Four uprights carry the steel bed of a 1,600 kg electronics assembly machine above its two floor beams. 1,200 are needed a year.

- Below: a floor beam of box tube 150 mm wide. Its top is flat over the middle 126 mm, and each edge is rounded to 12 mm. Take this top as height 0.
- Above: the underside of the bed, at 472 mm.
- On the inner side, a 100 mm square cross tube butts against the upright, centred at 422 mm. It needs a face as wide.
- Load down: a quarter of the machine, 4 kN.
- Load fore and aft at each upright: 0.23 kN at every stroke of the machine's gantry, with a sway under 0.01 mm; 2.1 kN if the gantry runs into its end.
- Both ends are closed off by the neighbours, and the finished frame is then heated to about 600 °C to relieve it.

Sway decides the section, not strength. I take 150 x 100 x 6 mm box tube in S235, sawn square to 472 mm and welded at both ends. Its 150 mm side matches the floor beam, and its 100 mm side gives the cross tube a face to butt on; weld fills in at the rounded corners. It also fills in under the upright's two 100 mm walls, which stand over the floor beam's rounded edges with a gap of 1.6 mm inside and 12 mm outside.

Fore and aft the tube is 100 mm deep, with I = 4.44 million mm⁴, its rounded corners counted. Held at both ends it bends 230 x 472³ / (12 x 206,000 x 4.44 million) = 0.0022 mm. Shear in its two 100 mm walls, about 1,100 mm², adds 230 x 472 / (79,000 x 1,100) = 0.0012 mm, so it sways about 0.003 mm. In a runaway the end moment is 2.1 kN x 0.236 m = 0.5 kNm, or about 5.6 MPa. The weight adds 1.4 MPa.

Closed at both ends, the tube would trap air when the frame is heated. One 10 mm vent goes through a single wall at mid-height, where the sway moment passes through zero.

Saw and drill are all it needs. Tube of this size is stock, so there is no tooling.

The model, in CadQuery:

```python
"""Leg."""

import cadquery as cq

HEAVY = (150, 100, 6)
SILL_TOP = 180
BED_Z = (652, 690)


def box_tube(section, length):
    w, h, wall = section
    outer = cq.Workplane("XY").rect(w, h).extrude(length).edges("|Z").fillet(2 * wall)
    inner = (
        cq.Workplane("XY")
        .rect(w - 2 * wall, h - 2 * wall)
        .extrude(length)
        .edges("|Z")
        .fillet(wall)
    )
    return outer.cut(inner)


length = BED_Z[0] - SILL_TOP

vent = cq.Workplane("YZ", origin=(0, 0, length / 2)).circle(10 / 2).extrude(-HEAVY[0])

result = box_tube(HEAVY, length).cut(vent)
```
